Inner frame of a vacuum nozzle, between sole and housing. Datum: front edge, centreline, gliding plane (heights upward).
- Air enters through a 71 × 19 mm mouth at y 39.5 in the 0.5 mm steel sole, whose outer face is 6 up there, and passes into the neck.
- Neck: barrel Ø25 × 64, journals Ø8 × 5.5, axis at y 39.5, 20 up. It rocks about 10° and pulls with 100 N.
- The sole's flats have their outer face 3.5 up and need support under 100 N.
- Housing bosses Ø7.4: x ±43.8, y 39.5 (top 9.1 up); x ±114.3, y 52 (5.0 up); x ±43.8, y 83.5 (8.1 up). 3.5 mm screws pass through.
- Eight housing posts Ø7.4 carry it between the bosses, all with their tops 8.1 up: x ±80, y 19.5 and 83.5; x ±109, y 83.5; x ±120, y 21.
- Springs Ø12.5, up to 11 N, press upon it round the x ±114.3 bosses.
- A brush tray comes down from above and must be stopped with its plate 9.05 up, near its front and rear edges. The plate is open over x ±53, y 14 to 95.
- The pedals' shaft, 4 mm square, crosses above at y 58.7; its underside comes down to 15.2 up.
- Yearly need: 300,000.

One piece can join mouth to neck, close the neck's bearings and back the sole, if it is moulded. Polypropylene does for all three.

The base is a 1.6 mm plate. A funnel narrows from the mouth into a saddle with 0.2 mm round the barrel, which leaks little and doesn't rub. Beside it a fork 3.4 mm thick holds each journal against 50 N of push or pull. Girders tie the saddle to the screws, so the pull doesn't bend the plate.

Thin ribs stand 0.15 mm behind the sole's flats and raised parts. The sheet rests on them only under load, and small errors don't hold it off its screws.

Sockets 7.7 mm wide and 3 mm deep drop over the inner and rear bosses and set the body's place. The outer pads are hollowed to seat the springs. Four pads, at y 16 and 90.5, stop the tray. Windows save material, and everything draws in one straight pull.

CAD program (FreeCAD, mm):

```python
"""Channel body. z = 0 is the gliding plane and z points down to the floor, so 3.5 up is z = -3.5."""

import FreeCAD as App
import Part
from FreeCAD import Vector
from math import atan2, degrees, radians, tan

draft = 0.6
seal = 0.2
boss_d = 7.4
sole_t = 0.5
base_z = -3.5
mouth_y = 39.5
mouth_w = 71
mouth_h = 19
channel_z = -6
lip_w = 2.6
channel_edge = [(45, 28.5, 14), (61, 22.3, 20), (150, 19.5), (150, 24), (131.5, 24, 7), (121.5, 41.3, 22), (62, 41.7, 20), (46, 50.5, 12)]
ramp_line = [(0, -2.4), (35, -1.2), (80, -3.2)]
skid_x = 89.7
skid_y = 75.3
skid_line = [(70, -3), (86, 0), (106, -2.4)]
inner_screw, outer_screw = (43.8, mouth_y, -7), (114.3, 52, -2.9)
screw_hole = 4.2
carrier_z = -15.6
stroke = 6.1
travel = stroke + 0.45  # the pedals push the brush tray a little past its working stroke as they snap over
pedal_x = 80
pedal_y = 51.5
spring_d = 12.5
plate_z, plate_t, back_gap = channel_z - sole_t, 1.6, 0.15
plate_edge = [(131, 13.6, 3), (131, 42, 3), (123.6, 45, 3), (123.6, 89, 3), (108, 92.8, 20)]
girder_x, stop_x, stop_ys, rear_screw = 50, 56.5, (16, 90.5), (inner_screw[0], 83.5, plate_z)
inner_boss_z, outer_boss_z = inner_screw[2] - sole_t - plate_t, outer_screw[2] - sole_t - plate_t
bosses = [(inner_screw, inner_boss_z, -31), (outer_screw, outer_boss_z, -31), (rear_screw, plate_z - plate_t, -33)]  # screw, top, floor of the pilot hole
pivot_z = -20
barrel_r = 12.5
barrel_x = 32
trunnion_d = 8
saddle_z = -16
sides = (1, -1)


def both(points):
    """The points (u, v), followed by their mirror images about the v axis."""
    return [*points, *((-u, v) for u, v in reversed(points))]


def xz(u, v, y):
    return Vector(u, y, v)


def yz(u, v, x):
    return Vector(x, u, v)


def prism(plane, points, start, length):
    """The outline through the points (u, v), extruded from start across its plane."""
    corners = [plane(u, v, start) for u, v in points]
    return Part.Face(Part.makePolygon(corners + corners[:1])).extrude(plane(0, 0, length))


def block(x0, x1, y0, y1, start, end, lean=0.0):
    """A block from the level start to the level end, its walls leaning in by lean degrees."""
    height = abs(end - start)
    inset = height * tan(radians(lean))
    u, v = (x1 - x0) / 2, (y1 - y0) / 2
    solid = Part.makeWedge(-u, 0, -v, inset - v, inset - u, u, height, v, v - inset, u - inset)
    turn = App.Rotation(Vector(1, 0, 0), 90 if end > start else -90)
    solid.Placement = App.Placement(Vector((x0 + x1) / 2, (y0 + y1) / 2, start), turn)
    return solid


def disc(d, x, y, start, end, lean=0.0):
    """A round post from the level start to the level end, its wall leaning in by lean degrees."""
    height = abs(end - start)
    base, axis = Vector(x, y, start), Vector(0, 0, 1 if end > start else -1)
    if lean == 0:
        return Part.makeCylinder(d / 2, height, base, axis)
    return Part.makeCone(d / 2, d / 2 - height * tan(radians(lean)), height, base, axis)


def segment(plane, arc, to, sink=0.0):
    """All between an arc through three points and the line v = to, extruded to both sides."""
    a, b, c = [plane(u, v - sink, -200) for u, v in arc]
    curve = Part.Arc(a, b, c).toShape()
    rest = Part.makePolygon([c, Vector(c.x, c.y, to), Vector(a.x, a.y, to), a])
    return Part.Face(Part.Wire([curve, *rest.Edges])).extrude(plane(0, 0, 400))


def channel_floor(t, to):
    """All between the level to and the channel's arched floor, sunk by t."""
    return segment(xz, [(-152, -1.5), (0, channel_z), (152, -1.5)], to, t)


def funnel():
    """The passage from the mouth into the saddle in which the neck's barrel turns."""
    inside = barrel_x + seal
    outline = both([(mouth_w / 2 + 1, plate_z + 1.5), (inside, plate_z - 5), (inside + 0.1, pivot_z)])
    flare = prism(xz, outline, 20, 40).common(
        block(-mouth_w / 2, mouth_w / 2, mouth_y - mouth_h / 2, mouth_y + mouth_h / 2, plate_z + 1, pivot_z, draft)
    )
    barrel = Part.makeCylinder(barrel_r + seal, 2 * inside, Vector(-inside, mouth_y, pivot_z), Vector(1, 0, 0))
    barrel = barrel.common(block(-40, 40, 20, 60, plate_z - 5, pivot_z))
    return flare.fuse(barrel)


def backing(x0, x1, y0, y1, z):
    return block(x0, x1, y0, y1, plate_z, z - sole_t - back_gap, draft)


def standing(side, x0, x1):
    return side.common(block(x0, x1, 0, 100, under, -30, draft))


under, r, front, rear = plate_z - plate_t, trunnion_d / 2 + 0.15, plate_edge[0][1], plate_edge[-1][1]

# the right half
corners = [Vector(x, y, under) for x, y in [(0, front), *((x, y) for x, y, _ in plate_edge), (0, rear)]]
body = Part.Face(Part.makePolygon(corners + corners[:1])).extrude(Vector(0, 0, plate_t))
for x, y, radius in plate_edge:
    middle = Vector(x, y, under + plate_t / 2)
    body = body.makeFillet(radius, [e for e in body.Edges if (e.CenterOfMass - middle).Length < 0.01])
for window in ((-9, 35, 68, 83), (62, 76, 28, 78), (95, 104, 28, 78)):
    opening = block(*window, under, plate_z)
    body = body.cut(opening.makeFillet(3, [e for e in opening.Edges if e.BoundBox.ZLength > 1]))

# Saddle for the barrel, and a fork that takes the trunnion's push and pull
body = body.fuse(block(-1, barrel_x + 1, mouth_y - barrel_r - 1, mouth_y + barrel_r + 1, under, saddle_z, draft))
outline = both([(barrel_r + 1, under), (barrel_r + 0.9, saddle_z), (r + 3, pivot_z - r + 0.3), (r + 0.8, pivot_z - r + 0.3),
                (r + 0.03, pivot_z - 2), (r, pivot_z + r)])
fork = prism(yz, [(mouth_y + u, v) for u, v in outline], 0, 100)
notch = [e for e in fork.Edges if e.BoundBox.XLength > 1 and abs(e.CenterOfMass.z - pivot_z - r) < 0.01]
fork = fork.makeFillet(r - 0.05, notch)
body = body.fuse(standing(fork, barrel_x + seal, barrel_x + 3.6))
end_wall = prism(
    xz,
    [(barrel_x + 1, under), (mouth_w / 2 + 2.6, under), (barrel_x + 3, plate_z - 6.5), (barrel_x + 1, plate_z - 6.5)],
    mouth_y - mouth_h / 2,
    mouth_h,
)
body = body.fuse(end_wall)

# A girder ties the saddle to the screws and to the pads on which the lowered brush tray stops
for y in (mouth_y - 10, mouth_y + 10):
    body = body.fuse(block(barrel_x + 1, girder_x, y - 0.8, y + 0.8, under, saddle_z, draft))
girder = prism(
    yz,
    [(front + 1.4, under), (front + 1.8, under - 3), (mouth_y - 11, saddle_z), (mouth_y + 11, saddle_z), (pedal_y + 4, under - 4),
     (pedal_y + 12, under - 4), (pedal_y + 20, saddle_z), (rear - 4, under - 3), (rear - 0.5, under)],
    0,
    100,
)
body = body.fuse(standing(girder, girder_x - 1.1, girder_x + 1.1))
for y in stop_ys:
    body = body.fuse(block(girder_x, stop_x + 2.5, y - 1.5, y + 1.5, under, carrier_z + travel))

# Ribs behind the sole: under its flats, its ramp, the skid and the front lip
ribs = [
    backing(-1, plate_edge[0][0] - 4, front + 0.1, front + 1.4, base_z),
    backing(-1, 112, rear - 3.6, rear - 2.2, base_z),
    backing(-1, 40, 64, 65.4, base_z),
    backing(57, 111, rear_screw[1] - 0.8, rear_screw[1] + 0.8, base_z),
]
ribs += [backing(x - 0.7, x + 0.7, y0, y1, base_z) for x in (12, 37) for y0, y1 in ((front + 1, 22.5), (56, 65))]
ribs += [backing(x - 0.8, x + 0.8, 66, rear - 3, base_z) for x in (57, pedal_x, skid_x, 111)]
ramp = segment(yz, ramp_line, -12, sole_t + back_gap)
ribs += [backing(x - 0.8, x + 0.8, 50, 67, 0).common(ramp) for x in (57, pedal_x, skid_x)]
skid = segment(yz, skid_line, -12, sole_t + back_gap)
ribs.append(backing(skid_x - 0.8, skid_x + 0.8, skid_y + 2, rear - 2.2, 1).common(skid))
(x0, y0, _), (x1, y1) = channel_edge[1:3]
ribs.append(
    backing(8, 68, -0.55, 0.55, 0)
    .rotated(Vector(0, 0, 0), Vector(0, 0, 1), degrees(atan2(y1 - y0, x1 - x0)))
    .translated(Vector(x0, y0 - lip_w / 2, 0))
)
for rib in ribs:
    body = body.fuse(rib)

# At the mouth's two ends the sole's arched floor stands off the plate; this land fills the gap to within 0.05
land = block(-1, mouth_w / 2 + 1.6, mouth_y - mouth_h / 2 + 0.6, mouth_y + mouth_h / 2 - 0.6, plate_z, 0)
body = body.fuse(land.common(channel_floor(sole_t + 0.05, -12)))

# Screw pads. Sockets set the body on the inner and rear bosses; the outer pads seat the springs
x, y, z = inner_screw
body = body.fuse(disc(13.6, x, y, under, inner_boss_z)).cut(disc(11.4, x, y, z - sole_t, 0))
for (x, y, _), top, _ in bosses[::2]:
    socket = disc(boss_d + 4, x, y, top, top - 3, draft).cut(disc(boss_d + 0.3, x, y, top, top - 3, -5))
    body = body.fuse(socket)
x, y, z = outer_screw
body = body.fuse(disc(spring_d + 4.2, x, y, plate_z, z - sole_t, 1))
body = body.cut(disc(spring_d + 0.8, x, y, under, outer_boss_z, 1))
for (x, y, _), _, _ in bosses:
    body = body.cut(disc(screw_hole, x, y, 0, -11))

body = body.common(block(0, 200, -10, 150, -50, 50))
body = body.fuse(body.mirror(Vector(0, 0, 0), Vector(1, 0, 0)))

body = body.cut(funnel())
for s in sides:
    y = mouth_y + s * 11.6
    body = body.cut(block(-barrel_x, barrel_x, y - 0.6, y + 0.6, plate_z, plate_z - 5, draft))

result = body.removeSplitter()
Part.show(result)
```
